Two 50 x 50 mm frame tubes of a platform truck, one lengthwise and one across, stop short of each front corner and leave a 50 mm cube empty; a welded piece must fill it, join both tube ends and close them. Its front face lies in the plane of the frame's end, where a sheet-steel bumper skirt bears flat against it and is held by one M8 screw, 33 mm above the frame's underside and midway across the face, with no access from behind. The deck plate covers the top, the bumper can push on the corner with the truck's full 2.2 kN of traction, and 60 pieces a year are made for dry indoor use.

Standing a piece of square tube upright puts a closed wall against each of the two tube ends. Laid flat, it would turn an open end toward one of them. So the corner is a 50 mm length of 50 x 50 x 4.5 mm S235 tube, sawn square and welded all round, with no mitres to fit. Its upright edges are rounded to 9 mm, so the 3.2 mm upright walls of the frame tubes do not touch it: they stand off by 2 mm at their inner face and 9 mm at their outer one. These grooves are filled with weld, which closes the tube ends, and are ground flush at the front, where the skirt bears, and on top, where the deck lies. At the corner's inner edge the two frame tubes meet and would shut the groove in. So the corner is first welded to the crosswise tube, and the groove at its rear is filled and ground flush. Only then is the lengthwise tube set against it and welded on, at that edge with a fillet in the angle between the two tubes.

The skirt's screw needs a thread that can be set from outside, so the front face takes an M8 rivet nut in an 11 mm hole. The nut's head must not hold the skirt off the frame, so it is countersunk to 14 mm. That sink is 1.5 mm deep and leaves 3 mm of straight hole in the 4.5 mm wall for the nut to grip.

A push on the bumper passes through the side walls and the two filled grooves behind them into the end of the lengthwise tube. With 37 mm of length and 3 mm of throat in each weld, 2.2 kN is 10 N/mm², which is little for S235. The hole is drilled in a jig after welding, so that it lines up with the skirt's other screws.

CAD program (build123d, mm):

```python
"""Corner tube."""

from build123d import *

RIVET_NUT = {5: (7, 10, 10), 8: (11, 14, 14.5)}
MODULE_H = 245
TUBE = 50
SOCKET_WALL = 4.5
SKIRT_SCREW_Z = 278
UP = (0, 0, 1)
LEFT = (1, 0, 0)
BACK = (0, 1, 0)
FORE = (0, -1, 0)


def at(x, y, z, out=UP, along=None):
    """A place on a face, with its z pointing out of the face."""
    return Plane((x, y, z), x_dir=along or (BACK if out[0] else LEFT), z_dir=out).location


def rivet_seat(size, depth):
    CounterSinkHole(RIVET_NUT[size][0] / 2, RIVET_NUT[size][1] / 2, depth, 90)


def tube_section(w, h, wall, plane=Plane.YZ):
    with BuildSketch(plane) as section:
        RectangleRounded(w, h, 2 * wall)
        RectangleRounded(w - 2 * wall, h - 2 * wall, wall, mode=Mode.SUBTRACT)
    return section.sketch


CORNER_NUTS = [at(0, -TUBE / 2, SKIRT_SCREW_Z - MODULE_H, FORE)]

with BuildPart() as corner:
    extrude(tube_section(TUBE, TUBE, SOCKET_WALL, Plane.XY), TUBE)
    with Locations(*CORNER_NUTS):
        rivet_seat(8, 2 * SOCKET_WALL)

result = corner.part
```
